A drone's camera hangs under its nose and must be kept from the rotors' vibration. This part links the soft mounts in the hull to the motor that rolls the camera. Datum: x from the middle, y toward the tail, z from the ground, in mm.

Neighbours:
- Four silicone mounts at (±23.3, -74) and (±23.3, -57). Each has a groove of 3 diameter and 1.2 height, starting at z = 46.8.
- Roll motor: axis fore and aft at x = 0, z = 17. Its base is 10.6 in diameter and 1.4 thick, with its rear face at y = -46.6 and two M1.4 threads at x = ±3. Its leads leave upward.
- Hull floor between them, with an opening 17.4 wide from y = -49.8 to -41.3. The part sways in it.
- A control board of 20 x 16, lying flat, centred at y = -64.
- The camera's yoke, whose crossbar fills y = -54.4 to -52, must be stopped at 35 degrees of roll. With the camera level, the crossbar's top is 4.3 above the motor's axis at y = -53.7, and it falls away toward the tail.

The load is 11 g of yoke and camera, and 2 mN m from the motor. Annual need: 50,000.

Forces are tiny here; what counts is that the part is light and doesn't flex between mounts and motor. I mould it in glass-filled nylon as one angle: a plate on the four mounts and an upright that hangs through the floor.

The mounts' grooves set the plate at 1.2 mm. It is cut away between the mounts, and the control board sticks to its middle.

The upright drops 36 mm. Its web is only 1 mm thick at the bottom and 1.6 at the top, so ribs along both edges stiffen it, growing from 1.8 to 3.6 mm deep where the bending is greatest. It is 14 mm wide at most, which leaves 1.7 mm on each side to sway in the opening.

A shallow ring centres the motor, with a gap at the top for its leads, and a slot in the plate lets them through. Two pegs reach forward above the motor and stop the yoke. Ring, pegs and screw holes face forward, so the mould needs one slide there.

The model, in build123d:

```python
"""Gimbal carrier."""

import math
from build123d import *

DRAFT = math.tan(math.radians(0.8))
TILT_Y, GIMBAL_Z = -68, 17
CROSSBAR = (13.6, 16)  # behind the tilt axis
POD_D = 10.6
POD_L = 5.4
POD_BASE = 1.4
POD_SCREW = 3
DAMPERS, DAMPER_SEAT, DAMPER_H, DAMPER_NECK = ((23.3, -74), (23.3, -57)), 43.2, 3.6, 3
CARRIER_Z, CARRIER_T = DAMPER_SEAT + DAMPER_H, 1.2
ROLL_BASE_Y = TILT_Y + CROSSBAR[1] + POD_L


def both(half):
    """The whole of an outline or a pattern from its left half."""
    return [*half, *((-x, *rest) for x, *rest in reversed(half))]


def outline(corners, inset=0.0, z=0.0):
    """A closed wire through corners (x, y, radius), counter-clockwise, moved inward by inset."""
    points, bends, edges = [Vector(x, y, z) for x, y, _ in corners], [], []
    for k, (_, _, r) in enumerate(corners):
        a, b = (points[k] - points[k - 1]).normalized(), (points[(k + 1) % len(points)] - points[k]).normalized()
        turn = math.atan2(a.cross(b).Z, a.dot(b))
        inward = Vector(0, 0, 1).cross(a + b).normalized()
        tip = points[k] + inward * (inset / math.cos(turn / 2))
        r = max(r - math.copysign(1, turn) * inset, 0.15) if r else 0
        reach = r * abs(math.tan(turn / 2))
        bends.append((tip - a * reach, tip + inward * math.copysign(r / math.cos(turn / 2) - r, turn), tip + b * reach))
    for k, bend in enumerate(bends):
        if corners[k][2]:
            edges.append(Edge.make_three_point_arc(*bend))
        edges.append(Edge.make_line(bend[2], bends[(k + 1) % len(bends)][0]))
    return Wire(edges)


def stack(corners, *levels):
    """The outline lofted through levels (z, inset): a wall with its draft and chamfers."""
    return Solid.make_loft([outline(corners, inset, z) for z, inset in levels], ruled=True)


def rectangle(x0, x1, y0, y1, r=0):
    (x0, x1), (y0, y1) = sorted((x0, x1)), sorted((y0, y1))
    return [(x0, y0, r), (x1, y0, r), (x1, y1, r), (x0, y1, r)]


def brick(x0, x1, y0, y1, z0, z1, r=0):
    return Solid.extrude(Face(outline(rectangle(x0, x1, y0, y1, r), 0, z0)), (0, 0, z1 - z0))


def rib(x0, x1, y0, y1, root, tip, r=0):
    """A block of this size at its tip, with draft toward its root."""
    return stack(rectangle(x0, x1, y0, y1, r), (root, -DRAFT * abs(tip - root)), (tip, 0))


def peg(x, y, z0, z1, d0, d1=None):
    at = Plane((x, y, z0), z_dir=(0, 0, math.copysign(1, z1 - z0)))
    return Solid.make_cone(d0 / 2, d1 / 2, abs(z1 - z0), at) if d1 else Solid.make_cylinder(d0 / 2, abs(z1 - z0), at)


def rod(start, way, length, d):
    return Solid.make_cylinder(d / 2, length, Plane(start, z_dir=way))


def pair(*solids):
    return [*solids, *(s.mirror(Plane.YZ) for s in solids)]


def cut(*solids):
    add(list(solids), mode=Mode.SUBTRACT)


def carrier_holes():
    return [rod((x, ROLL_BASE_Y - 1, GIMBAL_Z), (0, 1, 0), 2.3, 1.6) for x in (POD_SCREW, -POD_SCREW)]


# it stands on the four dampers, and its upright holds the roll motor
(x, front), (_, rear) = DAMPERS
y, low = ROLL_BASE_Y, GIMBAL_Z - POD_D / 2 - 1
plate = [(10.5, front + 0.5, 2), (x - 4, front - 3.2, 3), (x + 3.2, front - 3.2, 3), (x + 3.2, front + 3.2, 3), (14, front + 4.5, 2.5), (14, rear - 4.5, 2.5),
         (x + 3.2, rear - 3.2, 3), (x + 3.2, rear + 3.2, 3), (12, rear + 3.8, 3), (7.4, y + 3.8, 1)]
with BuildPart() as carrier:
    add(stack(both(plate), (CARRIER_Z, 0), (CARRIER_Z + CARRIER_T, 0.03)))
    add(Solid.make_loft([outline(rectangle(-w, w, y, y + t), 0, z) for z, w, t in ((low, 6.4, 1), (CARRIER_Z, 7, 1.6))], ruled=True))
    add(pair(Solid.make_loft([outline(rectangle(x0, x1, y, y + t), 0, z) for z, x0, x1, t in ((low, 5.6, 6.4, 1.8), (CARRIER_Z, 5.25, 7, 3.6))], ruled=True)))
    add(rod((0, y, GIMBAL_Z), (0, -1, 0), POD_BASE, POD_D + 1.9) - rod((0, y, GIMBAL_Z), (0, -1, 0), 2, POD_D + 0.1) - brick(-1.1, 1.1, y - 3, y, GIMBAL_Z, CARRIER_Z))
    add(pair(Plane.XZ * rib(2.2, 4, GIMBAL_Z + 8, GIMBAL_Z + 10, -y, -TILT_Y - CROSSBAR[0] - 0.7)))  # they stop the yoke at 35 degrees of roll
    cut(*carrier_holes(), *(peg(x, y, 40, 60, DAMPER_NECK) for x, y in both(DAMPERS)), brick(-4.5, 4.5, y - 7.5, y - 2.5, 40, 60, 1.5))

result = carrier.part
```
